A thumb turns this wheel through 100 degrees to trim a car vent's warmth; a lamp inside must light its marks. Datum is the wheel's mid-plane on its axis. The face lies 13 mm above, with a window 25 x 8.8 mm. On one side a potentiometer, 4.2 to 6.4 mm out, has a 4 mm D hole, 3.5 mm across the flat, and must bear no thumb load. Its board, 1.6 mm thick, has a 2.9 mm hole. On the other side a friction bush for a 4 mm pin lies 5.3 to 7.3 mm out, then a 4.1 mm bearing to 9.5 mm. Above the axis a fixed finger 3.6 mm wide, from 4.7 mm out, reaches down to 3 mm from it and serves as stop. The thumb may push or turn with 45 N. Yearly need: 120,000.

The marks must glow, so the wheel is translucent PC with a painted tread. The rim is 30 mm across and 7.4 mm wide, 0.7 mm clear on each side of the window. It has fifteen grip ribs, which rise up to 2.9 mm above the face in the window. Raised dashes show the setting.

The shaft has a step for each neighbour. A 3.75 mm length with a flat floats in the D hole, and a 2.8 mm journal runs in the board. The shoulder between them meets the board after 0.2 mm, while the thicker hub is still 0.4 mm short of the potentiometer. A 4 mm journal on the other side passes through the bush into its bearing. The board thus takes about 24 N of a 45 N push, and the potentiometer none.

Two lugs at 9.3 mm radius meet the finger at 50 degrees each way. A thumb at the ribs loads them with 45 x 15.9 / 9.3 = 77 N, about 37 MPa at the root, against roughly 60 for PC.

The model, in FreeCAD:

```python
"""Warm wheel. Translucent and painted, so that the lamp inside its rim lights the marks.

z runs along the axis toward the friction bush; at mid-travel +x points up to the face.
"""

import math
import FreeCAD as App
import Part
from FreeCAD import Vector

WALL = 2
DRAFT = 0.6
BUSH_T = 2
BUSH_PIN = 4
SIDES = (1, -1)  # right, left
DUCT_Y = 32
WHEEL_R = 15
WHEEL_W = 7.4
RIB_R = 1.4
RIB_AT = 14.5
DASH_W = 0.6
DASH_H = 0.25
WARM_DASHES = ((0, 12),)
WARM_Y = -41.5
WARM_RIBS = 15
WARM_SWING = 50
POT_SHAFT = 4
POT_FLAT = 3.5
POT_BODY = (11, 12, 2.2)
POT_FLOAT = 0.25
JOURNAL = 2.8
STOP_R = 9.3
WARM_FINGER = 3.6
WARM_LUG = 34
BOARD_T = 1.6
WHEEL_BOARD_Y = -47.9

WARM_BUSH_Y = -DUCT_Y - WALL - 0.2 - BUSH_T

ORIGIN = Vector(0, 0, 0)
X = Vector(1, 0, 0)
Y = Vector(0, 1, 0)
Z = Vector(0, 0, 1)


def polygon(points):
    """An open or closed line through (radius, z) points."""
    return Part.makePolygon([Vector(r, 0, z) for r, z in points])


def revolve(edges, angle=360):
    """Turn a closed profile about the z axis."""
    return Part.Face(Part.Wire(edges)).revolve(ORIGIN, Z, angle)


def thumbwheel(ribs, dashes):
    """A crowned rim on a web, with lens-shaped grip ribs; one rib lies on +x. Dashes on both sides of it show the setting."""
    w, inner = WHEEL_W / 2, WHEEL_R - WALL - 0.3
    arc_edge = Part.Arc(Vector(0.4, 0, 0.4 - w), Vector(RIB_R, 0, 0), Vector(0.4, 0, w - 0.4)).toShape()
    rib = revolve([arc_edge] + polygon([
        (0.4, w - 0.4),
        (0, w - 0.4),
        (0, 0.4 - w),
        (0.4, 0.4 - w),
    ]).Edges)
    crown = Part.Arc(Vector(WHEEL_R - 0.5, 0, -w), Vector(WHEEL_R, 0, 0), Vector(WHEEL_R - 0.5, 0, w)).toShape()
    wheel = revolve([crown] + polygon([
        (WHEEL_R - 0.5, w),
        (inner, w),
        (inner, WALL / 2),
        (0, WALL / 2),
        (0, -WALL / 2),
        (inner, -WALL / 2),
        (inner, -w),
        (WHEEL_R - 0.5, -w),
    ]).Edges)
    rib = rib.translated(Vector(RIB_AT, 0, 0))
    parts = [rib.rotated(ORIGIN, Z, i * 360 / ribs) for i in range(ribs)]
    for gap, arc in dashes:  # engraved in the tool, so they stand proud
        dash = revolve(polygon([
            (WHEEL_R - DASH_H, -DASH_W / 2),
            (WHEEL_R + DASH_H, -DASH_W / 2),
            (WHEEL_R + DASH_H, DASH_W / 2),
            (WHEEL_R - DASH_H, DASH_W / 2),
            (WHEEL_R - DASH_H, -DASH_W / 2),
        ]).Edges, arc)
        for s in SIDES:
            parts.append(dash.rotated(ORIGIN, Z, s * (gap + 0.5) * 360 / ribs - arc / 2))
    return wheel.multiFuse(parts)


def stop_lugs(finger, start, end, height):
    """What is left of a ring wall on a wheel, open where the frame's finger sweeps: a drafted lug from start to end, and its mirror image."""
    outer, inner = STOP_R + WALL / 2, STOP_R - WALL / 2
    draw = height * slope
    lug = Part.makeCone(outer, outer - draw, height).cut(Part.makeCone(inner, inner + draw, height))
    side = Part.makeBox(2 * WHEEL_R, WHEEL_R, height + 2 * WALL, Vector(-WHEEL_R, 0, -WALL))
    side = side.rotated(ORIGIN, X, -DRAFT).translated(Vector(0, (finger - 0.12) / 2, 0))
    for angle in (start, end + 180):
        lug = lug.common(side.rotated(ORIGIN, Z, angle))
    return [lug, lug.mirror(ORIGIN, Y)]


rotor, board = (WHEEL_BOARD_Y + y - WARM_Y for y in (POT_BODY[2] + 0.6, 0.2))  # a push along its axis ends on the board, clear of the potentiometer
lug = WARM_SWING + math.degrees(WARM_FINGER / STOP_R) + WARM_LUG

# A flat for the potentiometer, a journal in the board, a journal through the bush into the housing, and two stop lugs
slope = math.tan(math.radians(DRAFT))
bottom = WHEEL_BOARD_Y - BOARD_T - WARM_Y
bush = WARM_BUSH_Y - 0.1 - WARM_Y
top = -DUCT_Y - 0.2 - WARM_Y
shaft_r = (POT_SHAFT - POT_FLOAT) / 2
lower_r = (POT_SHAFT + 0.5) / 2
upper_r = (BUSH_PIN + 0.7) / 2
hub = revolve(polygon([
    (0, bottom),
    (JOURNAL / 2, bottom),
    (JOURNAL / 2, board),
    (shaft_r, board),
    (shaft_r, rotor),
    (lower_r + rotor * slope, rotor),
    (lower_r, 0),
    (upper_r, 0),
    (upper_r - bush * slope, bush),
    (BUSH_PIN / 2, bush),
    (BUSH_PIN / 2, top),
    (0, top),
    (0, bottom),
]).Edges)
flat = Part.makeBox(3, 6, rotor - board, Vector(POT_FLAT - POT_SHAFT / 2 - 0.05, -3, board))
lugs = stop_lugs(WARM_FINGER, WARM_SWING, lug, -DUCT_Y - WALL - 0.5 - WARM_Y)

result = thumbwheel(WARM_RIBS, WARM_DASHES).multiFuse([hub.cut(flat)] + lugs).removeSplitter()
Part.show(result)
```
